- Purpose: holds a ball bearing's inner ring against a shaft shoulder without play, and passes on the shaft's thrust of up to 600 N, reversing often.
- Datum: the bearing's front face, forward positive.
- Shaft: 12.005 mm up to +0.3, then a groove 11 mm across and 1.1 wide, then 11.96 mm. The piece arrives over this end.
- Bearing: size 6001, inner ring about 17 mm across its face.
- Fixed neighbours: an opening of 15.2 mm begins at +0.8, and a seal lies at +2.0. Neither may be touched at 8,100 rpm. Both are fitted after this piece; until then the way in is a bore of 18.5 mm, which ends at +5.2.
- -40 to 140 °C, in grease. Needed: 100,000 a year.

A retaining ring that slips into a groove needs clearance there, and reversing thrust would hammer it. A soft ring can instead be pressed against the bearing and swaged down until it fills the groove. C10C cold-heading steel flows without cracking, and the ring starts as a plain slice turned from annealed tube.

After swaging, a rib reaches down to 11 mm diameter over the groove's full 1.1 mm. The 600 N bears on a step of 17 mm², or 35 MPa, and shears a root of π x 12 x 1.1 = 41 mm², or 14 MPa.

The outside is 14.4 mm, which seats on the bearing's inner ring and leaves 0.4 mm to the fixed opening. The length of 1.6 mm covers the groove, which ends at 1.4, and stays 0.4 mm short of the seal.

The part in FreeCAD (millimetres):

```python
"""Thrust ring. Pressed against the bearing and swaged into the shaft's groove."""

import FreeCAD as App
import Part
from FreeCAD import Vector

FRONT_BEARING, FRONT_Z = (12, 28, 8), -1  # ISO 15 size 6001; fixed both ways
BEARING_FIT = 0.005
SEAT_Z = FRONT_Z + FRONT_BEARING[2]
THRUST_D, THRUST_L = 14.4, 1.6  # the shaft's shoulder and a swaged ring clamp the inner ring without play
GROOVE_D, GROOVE_W, GROOVE_Z = 11, 1.1, SEAT_Z + 0.3
SHAFT_D = FRONT_BEARING[0] + BEARING_FIT

lip_z = GROOVE_Z - SEAT_Z
lip_top = lip_z + GROOVE_W

thrust = Part.makeCylinder(THRUST_D / 2, THRUST_L)
thrust = thrust.cut(Part.makeCylinder(GROOVE_D / 2, THRUST_L + 2, Vector(0, 0, -1)))

# The shaft's bore on either side of the lip
thrust = thrust.cut(Part.makeCylinder(SHAFT_D / 2, lip_z + 1, Vector(0, 0, -1)))
thrust = thrust.cut(Part.makeCylinder(SHAFT_D / 2, THRUST_L - lip_top + 1, Vector(0, 0, lip_top)))

result = thrust
Part.show(result)
```
